- Lower half of a small actuator's case. It shares 60 N, push and pull, between a rear clevis pin and a thrust bearing.
- Datum: x from the case's rear face, on the rod's axis; the halves part in the plane through it.
- Clevis: 4 mm pin at x = -4.5, upright to that plane; 8.1 mm inside for both halves together.
- Motor: 12 mm round, side flats 10 apart, x = 3 to 18; reacts 23.5 N mm. Gearbox to 25.3.
- Bearing: 10 mm outside, x = 26.55 to 30.55. The rod's slider needs a stop at 31.75.
- Guide tube: 16 mm round, flats 12 apart above and below, from x = 32 on; 3 mm hole in the flat at 35.
- Four 1.4 mm thread-forming screws from above at x = 1.6 and 27.9, y = -8.9 and 7.4, reaching 3.7 deep.
- Grommet neck 2.6 x 4.4 mm at y = -6.1 in the rear wall.
- Lead screw: runs through the bearing; a clip 6 mm across turns with it, close behind the bearing.
- Limit board: stands on edge on the near side, y = -5.5 to -6.3; 10 mm high from x = 18.05 to 25.15, then 6 mm high past the bearing and into the tube.
- Wires: two 1.4 mm leads run from the board past the motor's near side to the grommet, glued to the shell at x = 10; two thinner wires join board and motor.
- Channel for the whole case: 22 x 17 mm. Spray, -5 to +45 °C.
- 100,000 a year.

The shell must place five things on one axis and carry 60 N, so I mould it in PA6-GF30 with all seats in one tool. Outer walls are mostly 1.2 mm, with 0.5 degrees of draft; beside the tube 0.85 mm is left.

- **Thrust:** ribs stand on both sides of the bearing. Their 7.6 mm opening leaves a shoulder 1.2 mm high against the outer ring. The front rib's face is also the slider's stop.
- **Motor:** two ribs pinch the flats by 0.03 mm a side, which takes the torque.
- **Tube:** the seat has 0.15 mm of room all round. Short crush ribs across the tube's corners, 0.05 mm tight, take up the play, and a 2.9 mm hollow peg in the tube's hole locks it lengthwise.
- **Eye:** this half is 4 mm thick with a 4.2 mm hole; its root is cored out to avoid a thick lump.
- **Closing:** pilots are 1.1 mm and 6 deep, so the screws never bottom. A lip 0.6 mm high and 20 long on each long wall locates the upper half and laps the seam.
- **Grommet:** the notch is slightly small, to squeeze the neck.

CAD program (build123d, mm):

```python
"""Lower shell."""

from build123d import *

CASE_L, CASE_H, NOSE_W = 39, 15, 18
BULGE, BULGE_L = 1.5, 29.5  # the wire channel on the near side
FAR_Y, NEAR_Y, AXIS_Z = NOSE_W / 2, -NOSE_W / 2 - BULGE, CASE_H / 2
CASE_W, MIDDLE_Y = FAR_Y - NEAR_Y, (FAR_Y + NEAR_Y) / 2
CORNER_R, NOSE_R, EDGE_R, DRAFT = 1, 0.6, 0.3, 0.5
EYE_W, EYE_T, EYE_X, PIN_HOLE = 9, 8, -4.5, 4.2  # rear eye as ISO 6432, size 10; it swings on a pin of 4
SCREW_EDGE = 1.6
CASE_SCREWS = [(x, y) for x in (SCREW_EDGE, BULGE_L - SCREW_EDGE) for y in (NEAR_Y + SCREW_EDGE, FAR_Y - SCREW_EDGE)]
WALL, RIB, ROOT_R = 1.2, 1.2, 0.3
FIT, PLAY, RUN = 0.05, 0.1, 0.15  # close fits, moulded seats, room round extrusion and board
BOSS_R = 1.5
PILOT_D = 1.1
PILOT_H = 6
CORE_W = 1
LIP_W, LIP_H, LIP_L = 0.5, 0.6, 20  # lapped seam
THRUST_D, LEDGE = 7.6, 0.7  # bearing ribs
WINDOW_H, CHEEK_W, CHEEK_GAP = 6.6, 1, 3.4  # the wires' way, and the cheeks between it and the motor
CRUSH, CRUSH_L, PINCH = 0.05, 0.8, 0.03  # ribs that grip the tube's corners and the motor's flats
TUBE_W = 16
TUBE_H = 12
TUBE_END = 73
STUD_D, STUD_EDGE = 3, 3
TUBE_L = 41
TUBE_WALL = 0.8
MOTOR_X = 18
MOTOR_D = 12
MOTOR_FLATS = 10
PLATE_T = 0.8
FRONT_AT = 6.5
GEARBOX_L = FRONT_AT + PLATE_T
CRADLES = (7, MOTOR_X - FIT - RIB / 2)  # the front one also stops the gearbox and the limit board
BEARING_D = 10
BEARING_W = 4
BULKHEAD_X = MOTOR_X + GEARBOX_L + FIT
BEARING_X = BULKHEAD_X + RIB
STOP_X = BEARING_X + BEARING_W + RIB  # the rib that is the rear hard stop
TUBE_X = TUBE_END - TUBE_L
BOARD_T = 0.8
BOARD_W = 6
BOARD_FACE = 5.5
LEAD_Y = -6.1
NECK_W, NECK_H, BEAD_T, SQUEEZE = 2.6, 4.4, 0.8, 0.4


def flatted(d, across):
    """A circle with two flats."""
    with BuildSketch() as section:
        Circle(d / 2)
        Rectangle(d, across, mode=Mode.INTERSECT)
    return section.sketch


def case_plan():
    with BuildSketch() as plan:
        Polygon((0, NEAR_Y), (BULGE_L, NEAR_Y), (BULGE_L, -FAR_Y), (CASE_L, -FAR_Y), (CASE_L, FAR_Y), (0, FAR_Y), align=None)
        fillet([v for v in plan.vertices() if v.X < 1 or v.Y < -FAR_Y - 1], CORNER_R)
        fillet(plan.vertices().group_by(Axis.X)[-1], NOSE_R)
    return plan.sketch


def shell_outside():
    """One half of the case, solid, standing on the seam."""
    with BuildPart() as half:
        extrude(case_plan(), amount=AXIS_Z, taper=DRAFT)
        fillet(half.edges().group_by(Axis.Z)[-1], EDGE_R)
        with BuildSketch():
            SlotCenterPoint((0, 0), (EYE_X, 0), EYE_W)
        extrude(amount=EYE_T / 2, taper=DRAFT)
        fillet(half.edges(Select.NEW).filter_by(Axis.Y).group_by(Axis.Z)[-1], ROOT_R)
        with Locations((EYE_X, 0)):
            Cylinder(PIN_HOLE / 2, EYE_T, mode=Mode.SUBTRACT)
    return half.part


def shell_bays():
    """The room between the ribs: motor, gearbox, bearing, and the cored corners of the nose."""
    with BuildPart() as bays:
        with BuildSketch() as plan:
            with Locations((BEARING_X + BEARING_W / 2, MIDDLE_Y)):  # between the front bosses
                Rectangle(BEARING_W - 2 * LEDGE, CASE_W - 2 * (SCREW_EDGE + BOSS_R))
            with Locations(((WALL + BULKHEAD_X) / 2, MIDDLE_Y)):
                Rectangle(BULKHEAD_X - WALL, CASE_W - 2 * WALL)
            with Locations(CASE_SCREWS[:2]):
                Circle(BOSS_R, mode=Mode.SUBTRACT)
            with Locations(((STOP_X + CASE_L - WALL) / 2, 0)):
                Rectangle(CASE_L - WALL - STOP_X, NOSE_W - 2 * WALL)
                Rectangle(CASE_L - WALL - STOP_X, NOSE_W / 2, mode=Mode.SUBTRACT)
            with Locations((BULGE_L, FAR_Y - WALL)):  # against a sink mark in front of the far boss
                Rectangle(STOP_X - RIB / 2 - BULGE_L, CORE_W, align=(Align.MIN, Align.MAX))
            with Locations([(x, 0) for x in CRADLES]):
                Rectangle(RIB, 2 * NOSE_W, mode=Mode.SUBTRACT)
            fillet(plan.vertices(), ROOT_R + 0.1)
        extrude(amount=AXIS_Z - WALL, taper=DRAFT)
        fillet(bays.edges().group_by(Axis.Z)[-1], ROOT_R)
    return bays.part


def shell_half():
    """What both shells share: bays, motor cradles, bearing seat, tube seat and grommet notch."""
    with BuildPart() as half:
        add(shell_outside())
        add(shell_bays(), mode=Mode.SUBTRACT)
        with BuildSketch():  # the eye's root is cored out
            Rectangle(2 * WALL + 0.2, EYE_W - 2 * WALL)
        extrude(amount=EYE_T / 2 - WALL, mode=Mode.SUBTRACT)
        with BuildSketch(Plane.YZ.offset(CRADLES[0] - RIB)):  # motor cradles, wire windows
            add(flatted(MOTOR_D + 2 * FIT, MOTOR_FLATS - 2 * PINCH), rotation=90)
            Rectangle(MOTOR_FLATS / 2 + CHEEK_W, CHEEK_GAP, align=(Align.MAX, Align.CENTER))
            with Locations((-MOTOR_FLATS / 2 - CHEEK_W, 0)):
                Rectangle(-NEAR_Y - WALL - PLAY - MOTOR_FLATS / 2 - CHEEK_W, WINDOW_H, align=(Align.MAX, Align.CENTER))
        extrude(amount=CRADLES[1] - CRADLES[0] + 2 * RIB, mode=Mode.SUBTRACT)
        with BuildSketch(Plane.YZ.offset(BULKHEAD_X - RIB)):  # way for screw and board
            Circle(THRUST_D / 2)
            Rectangle(BOARD_FACE + BOARD_T + RUN, BOARD_W + 2 * RUN, align=(Align.MAX, Align.CENTER))
        extrude(amount=STOP_X - BULKHEAD_X + RIB, mode=Mode.SUBTRACT)
        with BuildSketch(Plane.YZ.offset(BEARING_X - FIT)):  # bearing seat
            Circle(BEARING_D / 2)
        extrude(amount=BEARING_W + 2 * FIT, mode=Mode.SUBTRACT)
        with BuildSketch(Plane.YZ.offset(STOP_X)):  # tube seat
            add(flatted(TUBE_W + 2 * RUN, TUBE_H + 2 * RUN))
        extrude(amount=CASE_L - STOP_X, mode=Mode.SUBTRACT)
        for start, end in ((STOP_X, TUBE_X + CRUSH_L), (CASE_L - WALL, CASE_L - WALL + CRUSH_L)):
            with BuildSketch(Plane.YZ.offset(start)):  # crush ribs across its corners wedge the tube both ways
                Rectangle(NOSE_W - WALL, AXIS_Z - WALL / 2, align=(Align.CENTER, Align.MIN))
                Rectangle(TUBE_W - 2 * CRUSH, TUBE_W - 2 * CRUSH, rotation=45, mode=Mode.SUBTRACT)
            extrude(amount=end - start)
        with BuildSketch(Plane.XY.offset(TUBE_H / 2 + RUN)):  # hollow peg in the tube's hole, clear of the slider
            with Locations((TUBE_X + STUD_EDGE, 0)):
                Circle(STUD_D / 2 - FIT)
                Circle(PILOT_D / 2, mode=Mode.SUBTRACT)
        extrude(amount=FIT - RUN - TUBE_WALL)
        with Locations((WALL / 2, LEAD_Y)):  # the notch squeezes the grommet onto the leads
            Box(WALL + 2 * BEAD_T, NECK_W - SQUEEZE / 2, NECK_H - SQUEEZE, mode=Mode.SUBTRACT)
    return half.part


def lap(play):
    """The inner halves of the two long walls."""
    with BuildSketch() as strips:
        with Locations((BULGE_L / 2, FAR_Y - WALL + LIP_W / 2), (BULGE_L / 2, NEAR_Y + WALL - LIP_W / 2)):
            Rectangle(LIP_L + 2 * play, LIP_W + 2 * play)
    return strips.sketch


with BuildPart() as shell:
    add(shell_half().mirror(Plane.XY))
    with Locations(CASE_SCREWS):
        Hole(PILOT_D / 2, PILOT_H)
    extrude(lap(0), amount=LIP_H)

result = shell.part
```
